A bundle of hoses and a laser fibre runs along the front of a steel beam, and needs something to lie in. It must be possible to lay the bundle in from above, without threading it.

Measure from the beam's underside and front face; the beam is 250 mm high. Ribs on that face stand 170 mm high and 72 mm out. Near mid-span another rib ends 207.5 mm from the middle. You have from 300 to 1,600 mm from mid-span, from 175 to 300 mm up, and 100 mm out.

The bundle is 52 mm wide and 46 mm high. It weighs little: allow 50 N in all. It bends over the ends and the rims and moves a little there, and the fibre must not be cut. 400 a year are needed.

An open channel does the job: the bundle drops in from above, and the upright sides give stiffness far beyond what 50 N asks for.

I make it from 2 mm S235 sheet, laser-cut as one strip and bent twice. It is 70 mm wide outside, so 66 inside, which leaves 7 mm on each side of the bundle. The sides are 75 mm high and stand 27 mm above the hoses, so these stay in without a lid. With its floor 185 mm above the beam's underside, the channel passes 15 mm over the ribs. At 1,170 mm long it fits between the mid-span rib and the beam's end. Its back lies flat on the beam's front face and is welded to it with short MIG fillets along the lower bend, where no hose touches them, so it needs no holes.

The inner bend radius is 2.5 mm. The rims and both ends are ground off by 0.5 mm on each side, because hoses and fibre rub there and a laser-cut edge would wear into them.

The model, in FreeCAD:

```python
"""Cable tray.

x runs along the beam, and x = 0 is the tray's middle, 900 mm from mid-span. y = 0 lies 35 mm in front of the beam's face.
z = 0 is the underside of the tray's floor, 185 mm above the beam's underside.
"""

import FreeCAD as App
import Part
from FreeCAD import Vector


def block(width, bottom, radius):
    """A block as long as the tray, from bottom up to the tray's top, with its two long lower edges rounded."""
    box = Part.makeBox(TRAY, width, TRAY_HIGH - bottom, Vector(-TRAY / 2, -width / 2, bottom))
    lower = [e for e in box.Edges if abs(e.CenterOfMass.x) < 0.01 and e.CenterOfMass.z < bottom + 0.01]
    return box.makeFillet(radius, lower)


EDGE_BREAK = 0.5
TRAY, TRAY_DEEP, TRAY_HIGH, TRAY_T, TRAY_BEND = 1170, 70, 75, 2, 2.5

inner, outer = TRAY_BEND, TRAY_BEND + TRAY_T
channel = block(TRAY_DEEP, 0, outer).cut(block(TRAY_DEEP - 2 * TRAY_T, TRAY_T, inner))
tray = channel.Solids[0]

# All edges of the two ends and of the walls' tops
edges = [e for e in tray.Edges
         if abs(e.CenterOfMass.x) > TRAY / 2 - 0.01 or e.CenterOfMass.z > TRAY_HIGH - 0.01]
tray = tray.makeChamfer(EDGE_BREAK, edges)

result = tray
Part.show(result)
```
